This member closes each corner of a welded triangular base and supports the inner feet of two leg joints. Take the base's centre at floor level as datum, with x toward the corner. The member spans two side tubes whose inner faces lie 484.1 mm from the centre, square to lines at ±60° to x, so they close in toward the corner. It fills the height between a foot plate at z = 15.9 mm and a deck plate at z = 104.8 mm. Its inner face is at x = 565, where two more tubes and a duct support butt against it; outward there is room to x = 676. The joint feet stand on the deck above it, centred at (616.4, ±87.6), and each presses down with up to 4.3 kN. All neighbours are weldable steel. The base is painted and stands indoors, and 90 of these members are needed a year.

The gap is 88.9 mm high, which is a stock size of square tube, so sawn S235 tube fills it with no machining. The wall is 4.76 mm. Even if one foot bore on a single wall over only 36 mm, the stress would be 4300 / (4.76 x 36) = 25 MPa. The foot plate backs the tube along its length, so it hardly bends.

Being as wide as it is high, the tube reaches from x = 565 to 654. That puts it under the middle of both feet. The 22 mm left to the next tube is too narrow for a MIG torch to work 89 mm deep, so the tube is welded along its inner face and, before the deck goes on, flush across the tops of its ends.

Both ends are sawn 30° off square to lie flat on the side tubes. The length is 414 mm on the centre line, 466 mm on the inner face and 363 mm on the outer one. A 5 mm vent for welding is drilled in the inner face, at half height and 195 mm from the middle. In the underside the foot plate would cover it, and the air heated by the last weld could blow out through the bead. In the inner face it stays open, between the side tube at 233 mm and the butting tube, which covers 55 to 158 mm.

CAD program (build123d, mm):

```python
"""Bridge beam.

The origin is the middle of the tube, at (609.45, 0, 60.33) from the base's centre at floor level.
Here x runs along the tube, y points out toward the corner and z up.
"""

import math
from build123d import *

BEAM, BEAM_WALL, BEAM_R = 88.9, 4.76, 8
BEAM_MITRE = 30
SIDE_OUT = 573
CORNER_IN = 565
VENT_D, VENT_ALONG = 5, 195  # in the inner face, between the side tube and the butting tube
SIN60 = math.sin(math.radians(60))


def meets(out, other):
    """How far along a line at distance out lies its crossing with the line at distance other, 60 degrees round."""
    return (other - out / 2) / SIN60


BRIDGE_BEAM = (CORNER_IN + BEAM / 2, 2 * meets(CORNER_IN + BEAM / 2, SIDE_OUT - BEAM), -BEAM_MITRE)  # under the deck
start = -BRIDGE_BEAM[1] / 2
end = BRIDGE_BEAM[1] / 2
mitre = BRIDGE_BEAM[2]
holes = ()
high = BEAM
wall = BEAM_WALL

lean = BEAM / 2 * math.tan(math.radians(mitre))
with BuildPart() as tube:
    with BuildSketch(Plane.YZ.offset(start - BEAM)):
        RectangleRounded(BEAM, high, BEAM_R)
        RectangleRounded(BEAM - 2 * wall, high - 2 * wall, BEAM_R - wall, mode=Mode.SUBTRACT)
    extrude(amount=end - start + 2 * BEAM)
    with BuildSketch():
        Polygon((start + 2 * lean, -BEAM), (end - 2 * lean, -BEAM), (end + 2 * lean, BEAM), (start - 2 * lean, BEAM), align=None)
    extrude(amount=BEAM, both=True, mode=Mode.INTERSECT)
    for at, d in [(Pos(VENT_ALONG, -BEAM / 2, 0) * Rot(90, 0, 0), VENT_D), *holes]:
        with Locations(at):
            Cylinder(d / 2, 3 * wall, mode=Mode.SUBTRACT)

result = tube.part
```
